- Front shell and cheeks of a tracked pool robot; the deck with the carrying handle stands on it.
- Datum: floor, amid the wheels; x across, y rearward, z up.
- Chassis screws from below: 4.2 mm at (±135, -196), seat z 110; 3.5 mm at (±167.3, -140), seat z 141.
- Chassis towers, 16.6 mm at the top: (±116, -151.5), ending at z 196. Screws pass up through them into the deck, whose feet are at z 198.5.
- Light bar, 195 mm wide: screws at (±45, -165), seat z 174; its plug needs an 18 mm passage at (52, -184).
- Brushes: 98 mm across, axis at y -186.2, z 48.1. Tracks begin at x ±178.
- Side frames under the cheeks: x ±162 to ±175, top at z 131, rounded in front at 58 mm about the axle (y -157.5, z 73). Side trims carry the cheeks on behind a seam at y -81.
- A foam float below, top at z 157, must not rise.
- Handle pull: 240 N up and forward, half at each tower.
- Sun, chlorine, knocks from steps and ladders. 30,000 a year.

This piece is seen, gets the sun and knocks against steps and ladders, so it is moulded in ASA with a 2.5 mm skin. Everything outside can be formed from above and everything inside from below, so the mould needs no slides.

The handle's pull sets the inside. At each tower the deck's foot, 2.5 mm of nose and the tower's top are clamped by one screw. A cap reaches about 25 mm down round the tower, and a web ties it to the front pillar beside the light bar. So the nose helps to steady the deck and doesn't just hang from it.

The light bar lies in a trough with its sill at z 163, on two raised hollow seats, and gussets stiffen the sill. Over the brushes the lower edge arches up, about 17 mm clear of the fins at the middle. Two ribs end 0.5 mm above the float and keep it down. The cheeks stay just inside the tracks.

The model, in CadQuery:

```python
"""Nose."""

import math
import cadquery as cq

WALL, HULL_WALL = 2.5, 3
DRAFT, FINE_DRAFT = 1, 0.6
PILOT, CLEAR, BOSS = 2.8, 4, 7.4
BIG_PILOT = 3.3
BIG_BOSS = 8.6
WHEELBASE, AXLE_Z = 315, 73
SUPPORT_SCREW_Y = 172
FRAME_R = 58
FRAME_CLEAR = 5.5
HOOD_Z = 107
TUB_TOP = 141
HOOD_TOP = HOOD_Z + HULL_WALL
SHELF_SCREW_X = 167.3
NOSE_SHELF_Y = -140
NOSE_SCREW = (135, -196)
DECK_TOWER = (116, -151.5, 196)
LAND_Z, LAND_YS, TIE = DECK_TOWER[2] + WALL, (-167, -132), 25  # where the deck stands on the nose
FLOAT_CREST = (88, 31, 47)
HEM_Z, SEAM_Y = 91.5, -81
LIP = [(14, 105.6), (50, 106.5), (97, 109.5), (128, 113.5), (140, 107), (152, 90)]  # (x, z) of the opening over a brush
ARCH_R, ARCH_TOP, ARCH_HALF = 345, 226.5, 114
DECK_SEAM = [(-230, 206), (-186, 206), (-161, 186), (-141, 174), (-120, 166.3), (0, 166.3)]  # (y, z)
SILL_Z, WINDOW_HALF, WINDOW_R = 163, 99.5, 20
RECESS = [(68, -151.5), (110, -190), (110, -240)]
BAR_SCREW, BAR_SEAT_Z, LAMP_LEAD = (45, -165), 174, (52, -184)
PROW = [
    [(45, -224, 60), (85, -223, 60), (108, -223, 60), (128, -222, 60), (143, -220, 60), (151, -221, 60), (177.6, -221, 60), (177.6, -185, 60), (177.6, -130, 60), (177.6, -82, 60), (177.6, -20, 60)],
    [(45, -221, 113), (85, -220, 116), (108, -220, 119), (128, -219, 121), (143, -215, 106), (151, -217, 101), (176.8, -218, 101), (176.4, -185, 128), (176.2, -130, 144), (176.2, -82, 144), (176.2, -20, 144)],
    [(45, -213, 121), (85, -212, 125), (108, -210, 129), (126, -206, 132), (143, -201, 124), (151, -203, 126), (175, -205, 128), (174.5, -178, 146), (173.5, -130, 154), (173.5, -82, 154), (173.5, -20, 154)],
    [(45, -208, 126), (85, -207, 131), (107, -204, 135), (124, -195, 140), (142, -184, 142), (151, -186, 147), (171, -186, 149), (170, -165, 161), (169.5, -130, 163), (169.5, -82, 163), (169.5, -20, 163)],
    [(45, -204.5, 130), (85, -203.5, 135), (106, -198.5, 140), (122, -186, 147), (135, -172, 152), (143, -166, 157), (148, -158, 160), (150, -146, 163), (154, -122, 163.5), (156.5, -82, 163.5), (156.5, -20, 163.5)],
    [(45, -204, 145), (85, -203, 149), (108, -197, 159), (121, -184, 160), (132, -170, 164), (138, -161, 167), (143, -152, 170), (147, -142, 172), (152.5, -118, 174), (155, -82, 174), (155, -20, 174)],
    [(45, -198, 160), (85, -197, 164), (112, -190, 178), (120, -180, 179), (130, -168, 180), (135, -160, 181), (140, -151, 182), (144, -141, 183), (150, -117, 185), (151.5, -82, 185), (151.5, -20, 185)],
    [(45, -197, 220), (85, -194, 212), (113, -185, 204), (119, -176, 202), (127, -166, 200), (131, -158, 199), (135, -150, 198), (139, -140, 198), (144, -116, 198), (145, -82, 197), (145, -20, 197)],
    [(45, -196, 239), (85, -192, 233), (110, -181, 223), (116, -173, 221), (122, -163, 218), (126, -156, 216), (129, -148, 214), (132, -139, 213), (135, -115, 211), (135, -82, 211), (135, -20, 211)],
    [(45, -181, 247), (80, -178, 241), (99, -169, 235), (104, -163, 233), (108, -156, 232), (111, -150, 231), (113, -144, 230), (115, -137, 229), (117, -114, 227), (117, -82, 224), (117, -20, 224)],
    [(45, -164, 247), (72, -163, 242), (86, -158, 238), (91, -153, 236), (94, -148, 235), (96, -144, 234), (98, -139, 233), (99, -133, 232), (100, -113, 231), (100, -82, 231), (100, -20, 231)],
    [(38, -142, 232), (56, -141, 232), (66, -137, 232), (70, -134, 232), (73, -131, 233), (75, -128, 233), (76, -125, 234), (77, -121, 234), (78, -108, 235), (78, -82, 235), (78, -20, 236)],
    [(12, -133, 239), (24, -128, 239), (30, -123, 239), (33, -120, 239), (36, -116, 239), (38, -112, 239), (40, -108, 239), (41, -104, 239), (42, -96, 239), (42, -82, 239), (42, -20, 239)]]
PROW_RING_BLENDS = [0.1, 0.5, 0.3, 0.15, 0.08, 0.5, 0.5, 0.1, 0.15, 0.3, 0.4]
PROW_SIDE_BLENDS = [0.5, 0.15, 0.1, 0.5, 0.5, 0.3, 0.15, 0.5, 0.5, 0.5]
SIDES = (1, -1)


def lean(height, draft=DRAFT):
    return abs(height) * math.tan(math.radians(draft))


def pair(*spots):
    """Each spot and its mirror image across the centre plane."""
    return [(side * x, *rest) for x, *rest in spots for side in SIDES]


def across(half):
    """A whole outline from its half, which starts on or near the centre plane."""
    return [(-x, *rest) for x, *rest in half[::-1] if x] + list(half)


def peg(d, root, tip, spots, draft=FINE_DRAFT):
    """Drafted round bosses or cored holes, d across at the root."""
    way = cq.Vector(0, 0, 1 if tip > root else -1)
    height = abs(tip - root)
    feet = [cq.Vector(x, y, root) for x, y in spots]
    if draft:
        pegs = [cq.Solid.makeCone(d / 2, d / 2 - lean(height, draft), height, foot, way) for foot in feet]
    else:
        pegs = [cq.Solid.makeCylinder(d / 2, height, foot, way) for foot in feet]
    return cq.Workplane(obj=cq.Compound.makeCompound(pegs))


def pilot(d, mouth, floor, spots):
    """Cored holes in which screws form their own thread; d holds 6 mm in."""
    return peg(d + 2 * lean(6, FINE_DRAFT), mouth, floor, spots)


def pad(width, length, root, tip, spots, draft=FINE_DRAFT):
    """Drafted pads, ribs or pockets."""
    return (
        cq.Workplane("XY", origin=(0, 0, root))
        .pushPoints(spots)
        .rect(width, length)
        .extrude(tip - root, taper=draft)
    )


def outline(points, radius=0):
    """A flat face through these corners, rounded if a radius is given."""
    face = cq.Face.makeFromWires(cq.Wire.makePolygon(points, close=True))
    return face.fillet2D(radius, face.Vertices()) if radius else face


def spans(blends):
    """The straights and blends along a row of corners, each as weights of the corners. A blend is the share of both legs that it takes."""
    out, start = [], {0: 1}
    for i, share in enumerate(blends, 1):
        before, after = {i: 1 - share, i - 1: share}, {i: 1 - share, i + 1: share}
        out += [[start, before]] * (start != before) + [[before, {i: 1}, after]] * (share > 0)
        start = after
    return out + [[start, {len(blends) + 1: 1}]]


def band(rows):
    """The faces between two rows of Bezier curves, straight or blended by a row of poles between them."""
    if len(rows) == 2:
        return [cq.Face.makeRuledSurface(cq.Edge.makeBezier(a), cq.Edge.makeBezier(b)) for a, b in zip(*rows)]
    sections = []
    for step in range(9):
        t = step / 8
        curves = [
            [a * (1 - t) ** 2 + b * (2 * t * (1 - t)) + c * t ** 2 for a, b, c in zip(*poles)]
            for poles in zip(*rows)
        ]
        sections.append(cq.Wire.assembleEdges([cq.Edge.makeBezier(curve) for curve in curves]))
    # each face gets a surface of its own, so that the blends stay apart
    return [face.copy() for face in cq.Solid.makeLoft(sections).Faces()]


def sculpt(half_rows, row_blends, half_blends, depth, row_axis, end_axis):
    """A smooth, symmetric solid over a net of corners, or the room that lies depth under its skin. The first and last row are flat across row_axis, the ends of all rows across end_axis."""
    net = [[cq.Vector(*p) for p in across(row)] for row in half_rows]
    rows, columns = len(net), len(net[0])
    normal = {
        (i, j): (net[i][j + 1] - net[i + 1][j]).cross(net[i + 1][j + 1] - net[i][j]).normalized()
        for i in range(rows - 1)
        for j in range(columns - 1)
    }

    def sunk(i, j):
        near = [normal[k] for k in ((i - 1, j - 1), (i - 1, j), (i, j - 1), (i, j)) if k in normal]
        mean = sum(near, cq.Vector(0, 0, 0)).normalized()
        step = list((mean * (depth * len(near) / sum(mean.dot(n) for n in near))).toTuple())
        step[row_axis] = {0: 0, rows - 1: depth}.get(i, step[row_axis])
        step[end_axis] *= 0 < j < columns - 1
        return net[i][j] - cq.Vector(*step)

    skin = [[sunk(i, j) for j in range(columns)] for i in range(rows)]

    def mix(u, v):
        return sum((skin[i][j] * (a * b) for i, a in u.items() for j, b in v.items()), cq.Vector(0, 0, 0))

    along = spans(row_blends)
    round_about = spans([*half_blends[::-1], *[0.5] * (half_rows[0][0][0] == 0), *half_blends])
    faces = []
    for us in along:
        faces += band([[[mix(u, v) for v in vs] for vs in round_about] for u in us])

    end = skin[0][0].toTuple()[end_axis]

    def at_end(edge):
        return all(abs(p.toTuple()[end_axis] - end) < 1e-4 for p in (edge.startPoint(), edge.endPoint()))

    ends = [edge for face in faces for edge in face.Edges() if at_end(edge)]
    first, last = (cq.Edge.makeLine(skin[i][0], skin[i][-1]) for i in (0, -1))
    for i, chord in ((0, first), (rows - 1, last)):
        rim = [cq.Edge.makeBezier([mix({i: 1}, v) for v in vs]) for vs in round_about]
        faces.append(cq.Face.makeFromWires(cq.Wire.assembleEdges([chord, *rim])))
    faces.append(cq.Face.makeFromWires(cq.Wire.assembleEdges([first, last, *ends])))
    return cq.Workplane(obj=cq.Solid.makeSolid(cq.Shell.makeShell(faces)))


FAR = 300


def prow(depth=0):
    return sculpt(PROW, PROW_RING_BLENDS, PROW_SIDE_BLENDS, depth, 2, 1)


def crosswise(points, radius=0):
    """A side outline (y, z) drawn right across the robot."""
    face = outline([cq.Vector(-FAR, y, z) for y, z in points], radius)
    return cq.Workplane(obj=cq.Solid.extrudeLinear(face, cq.Vector(2 * FAR, 0, 0)))


def lengthwise(points, radius=0, front=-FAR, rear=FAR):
    """A front outline (x, z) drawn along the robot."""
    face = outline([cq.Vector(x, front, z) for x, z in points], radius)
    return cq.Workplane(obj=cq.Solid.extrudeLinear(face, cq.Vector(0, rear - front, 0)))


def arch(radius, top):
    """All that lies under a crown which curves across the robot."""
    return cq.Workplane("XZ").center(0, top - radius).circle(radius).extrude(FAR, both=True)


def sleeves(spots, foot, boss, bore):
    """Screw bosses that hang from a wall, cored right up to it."""
    tubes = peg(boss + 2 * lean(80, FINE_DRAFT), foot + 80, foot, spots)
    return tubes.cut(pilot(bore, foot, foot + 80, spots))


def under_hem():
    """All that lies below the shell's lower edge: it clears the side frames and opens over the brushes."""
    frame_d = 2 * (FRAME_R + 0.6)
    frames = (
        cq.Workplane("YZ")
        .center(0, AXLE_Z)
        .slot2D(WHEELBASE + frame_d, frame_d)
        .extrude(FAR, both=True)
    )
    opening = [*across(LIP), (LIP[-1][0] + 1, 50), (-LIP[-1][0] - 1, 50)]
    return (
        cq.Workplane("XY")
        .rect(2 * FAR, 2 * FAR)
        .extrude(HEM_Z)
        .union(frames)
        .union(lengthwise(opening, 12, -FAR, -200))
    )


def under_deck():
    """All that lies below the seam between nose and deck."""
    return (
        lengthwise(across([(ARCH_HALF - 30, ARCH_TOP + 12), (ARCH_HALF + 50, ARCH_TOP - 70)]))
        .intersect(arch(ARCH_R, ARCH_TOP))
        .union(crosswise([(-FAR, 0), (-FAR, DECK_SEAM[0][1]), *DECK_SEAM[1:], (0, 0)], 25))
    )


def window(grow=0):
    """The rounded trough in which the light bar lies."""
    half, floor = WINDOW_HALF + grow, SILL_Z - grow
    return lengthwise([(-half, floor), (half, floor), (half + 5, FAR), (-half - 5, FAR)], WINDOW_R + grow)


def recess(grow=0):
    corners = across([(x + grow / 2, y + grow) for x, y in RECESS])
    plan = outline([cq.Vector(x, y, 0) for x, y in corners], 6).outerWire()
    low = plan.translate(cq.Vector(0, -1.5, SILL_Z - 10))
    high = plan.translate(cq.Vector(0, 15, SILL_Z + 100))
    return cq.Workplane(obj=cq.Solid.makeLoft([low, high], True)).intersect(window(grow))


def tie():
    """Caps on the chassis's towers, with webs to the nose's pillars, and gussets under the sill: they pass the handle's pull into the nose"""
    towers = pair(DECK_TOWER[:2])
    webs = pair((DECK_TOWER[0], (LAND_YS[1] - 209) / 2))
    gusset = crosswise([(-215, SILL_Z + 10), (-215, SILL_Z - 34), (-190, SILL_Z - 18), (-170, SILL_Z - 8), (-170, SILL_Z + 10)])
    gussets = pad(2.4, 50, SILL_Z + 8, SILL_Z - 35, pair((76, -192), (90, -192))).intersect(gusset)
    return (
        peg(24.6, 260, LAND_Z - TIE, towers)
        .union(pad(3.8, LAND_YS[1] + 211, 260, LAND_Z - TIE, webs))
        .cut(peg(18.2, LAND_Z - TIE - 1, DECK_TOWER[2], towers))
        .union(gussets)
    )


def lands(tip, draft):
    """The room over, or under, the two flats on which the deck stands."""
    flare = 2 * lean(tip - LAND_Z, draft)
    flats = pair((DECK_TOWER[0], sum(LAND_YS) / 2 + 0.5))
    return peg(24 + flare, tip, LAND_Z, pair(DECK_TOWER[:2]), draft).union(
        pad(5 + flare, LAND_YS[1] - LAND_YS[0] + 3 + flare, tip, LAND_Z, flats, draft)
    )


def float_stops(x, y, root):
    """Ribs that keep the floats on their pegs"""
    return pad(2.4, 20, root, HOOD_TOP + FLOAT_CREST[2] + 0.5, pair((x, y)))


def nose_outside():
    return (
        prow()
        .intersect(under_deck().intersect(crosswise([(-FAR, 80), (SEAM_Y + 1.2, 80), (SEAM_Y - 2.2, FAR), (-FAR, FAR)])))
        .cut(recess())
        .union(peg(15, SILL_Z - 1, BAR_SEAT_Z, pair(BAR_SCREW), DRAFT))
        .union(lands(LAND_Z - 17, 0))
        .cut(lands(260, 3))
    )


def nose_inside():
    return (
        prow(WALL)
        .union(under_hem())
        .cut(recess(HULL_WALL))
        .cut(sleeves(pair(NOSE_SCREW), HOOD_TOP, BIG_BOSS, BIG_PILOT))
        .cut(sleeves(pair((SHELF_SCREW_X, NOSE_SHELF_Y)), TUB_TOP, BOSS, PILOT))
        .cut(tie())
        .cut(lands(260, 3))
        .cut(float_stops(24, -SUPPORT_SCREW_Y, SILL_Z - 1))
        .union(peg(FRAME_CLEAR, LAND_Z - 5, LAND_Z, pair(DECK_TOWER[:2]), 0))
        .union(peg(10.2, SILL_Z - 5, BAR_SEAT_Z - WALL, pair(BAR_SCREW), DRAFT))
        .union(peg(CLEAR, BAR_SEAT_Z - 5, BAR_SEAT_Z + 0.5, pair(BAR_SCREW), 0))
        .union(peg(18, SILL_Z - 5, SILL_Z + 0.5, [LAMP_LEAD], 0))  # the lamp plug passes here
    )


result = nose_outside().cut(nose_inside())
```
